Six rods carry this part, which holds a delta robot's tool drive. Datum: the plane of the six balls and the tool's axis.

- Three cross shafts, 15 mm in diameter and 85 mm long, lie in the datum plane, 55 mm from the axis and 120 degrees apart. Each has a ball 58 mm either side of its middle.
- Each shaft has a dimple in its middle and flats 21 mm either side, facing outward, to locate and lock it.
- Rods swing 40 degrees round the balls, so stay within 32 mm of each shaft's middle.
- Tool drive, on the rods' side: 36 mm square, a 32 mm spigot 13 mm long, four M3 threads on a 43 circle, the first 15 degrees from the first shaft's direction. Its 26 mm output passes through.
- A 3 kg load at 10 g, 82 mm below the datum: 294 N and 24 N m.
- 100 a year. No casting.

Every 100 g here costs 10 N at 10 g, so the part is only a 12 mm plate with three lugs, milled from 6061-T6.

The lugs are hexagons, 25 mm across flats, which leaves 5 mm of wall round the shaft at the flats. A flat faces outward for the three M4 set screws: the middle one finds the dimple, the outer two the flats. The sloping sides can be milled from above and below, so two set-ups make the whole outline. Each lug is 60 mm long, which supports the shaft well and keeps 2 mm inside the room the rods leave.

The drive's spigot sits in a 32 mm bore through the plate. Its M3 screws come from the tool's side, with their heads sunk 3.2 mm. Plate and lugs are centred on the plane of the balls, so the rods pull straight through them.

The model, in CadQuery:

```python
"""Platform, drawn upside down: z = 0 is the plane of the six balls, and the tool's side is +z."""

import math
import cadquery as cq

LEGS = (0, 120, 240)
PLATFORM_R = 55
CLEARANCE = {3: 3.4, 4: 4.5, 5: 5.5, 8: 9, 10: 11}
COUNTERBORE = {3: 6, 4: 8, 5: 9, 8: 15, 10: 17}
LEAD_IN = 0.5
CROSS_D = 15
SET_PITCH = 21
PLATFORM_T, PLATFORM_LUG_AF, PLATFORM_LUG_L, PLATFORM_FILLET = 12, 25, 60, 3.1
TURN_ANGLE = -30                # the drive's socket side, from +x
TURN_SPIGOT_D = 32
TURN_PCD = 43
TURN_SCREW_SINK = 3.2


def turned(point, angle):
    x, y = point
    c, s = math.cos(math.radians(angle)), math.sin(math.radians(angle))
    return x * c - y * s, x * s + y * c


def bored(d, depth, both_ends=False):
    """The room of a bore that goes down from z = 0, with a lead-in at its mouth."""
    r = d / 2
    far = [(r, LEAD_IN - depth), (r + LEAD_IN, -depth)] if both_ends else [(r, -depth)]
    return (
        cq.Workplane("XZ")
        .polyline([(0, 0), (r + LEAD_IN, 0), (r, -LEAD_IN), *far, (0, -depth)])
        .close()
        .revolve(360, (0, 0, 0), (0, 1, 0))
    )


SET_FLATS = (-SET_PITCH, SET_PITCH)
SET_SCREWS = sorted((0, *SET_FLATS))


def platform_outline():
    """A hexagon with a lug on every other side."""
    inner, outer, half = PLATFORM_LUG_AF / 2 - PLATFORM_R, -PLATFORM_LUG_AF / 2 - PLATFORM_R, PLATFORM_LUG_L / 2
    root = -inner * math.tan(math.radians(30))
    corners = [(-root, inner), (-half, inner), (-half, outer), (half, outer), (half, inner), (root, inner)]
    return [turned(corner, leg) for leg in LEGS for corner in corners]


platform = (
    cq.Workplane("XY", origin=(0, 0, -PLATFORM_T / 2))
    .polyline(platform_outline())
    .close()
    .extrude(PLATFORM_T)
    .edges("|Z")
    .sort(lambda edge: edge.Center().Length)[:6]
    .fillet(PLATFORM_FILLET)
)

lug = (
    cq.Workplane("ZY", origin=(PLATFORM_LUG_L / 2, -PLATFORM_R, 0))
    .polygon(6, PLATFORM_LUG_AF / math.cos(math.radians(30)))
    .extrude(PLATFORM_LUG_L)
)
cross_bore = (
    bored(CROSS_D, PLATFORM_LUG_L, both_ends=True)
    .rotate((0, 0, 0), (0, 1, 0), 90)
    .translate((PLATFORM_LUG_L / 2, -PLATFORM_R, 0))
)
set_holes = (
    cq.Workplane("XZ", origin=(0, -PLATFORM_R, 0))
    .pushPoints([(x, 0) for x in SET_SCREWS])
    .circle(4 / 2)
    .extrude(PLATFORM_LUG_AF)
)
for leg in LEGS:
    platform = (
        platform.union(lug.rotate((0, 0, 0), (0, 0, 1), leg))
        .cut(cross_bore.rotate((0, 0, 0), (0, 0, 1), leg))
        .cut(set_holes.rotate((0, 0, 0), (0, 0, 1), leg))
    )

spigot_bore = (
    bored(TURN_SPIGOT_D, PLATFORM_T)
    .rotate((0, 0, 0), (1, 0, 0), 180)
    .translate((0, 0, -PLATFORM_T / 2))
)
result = (
    platform.cut(spigot_bore)
    .copyWorkplane(cq.Workplane("XY", origin=(0, 0, PLATFORM_T / 2)))
    .polarArray(TURN_PCD / 2, 45 + TURN_ANGLE, 360, 4)
    .cboreHole(CLEARANCE[3], COUNTERBORE[3], TURN_SCREW_SINK, PLATFORM_T)
)
```
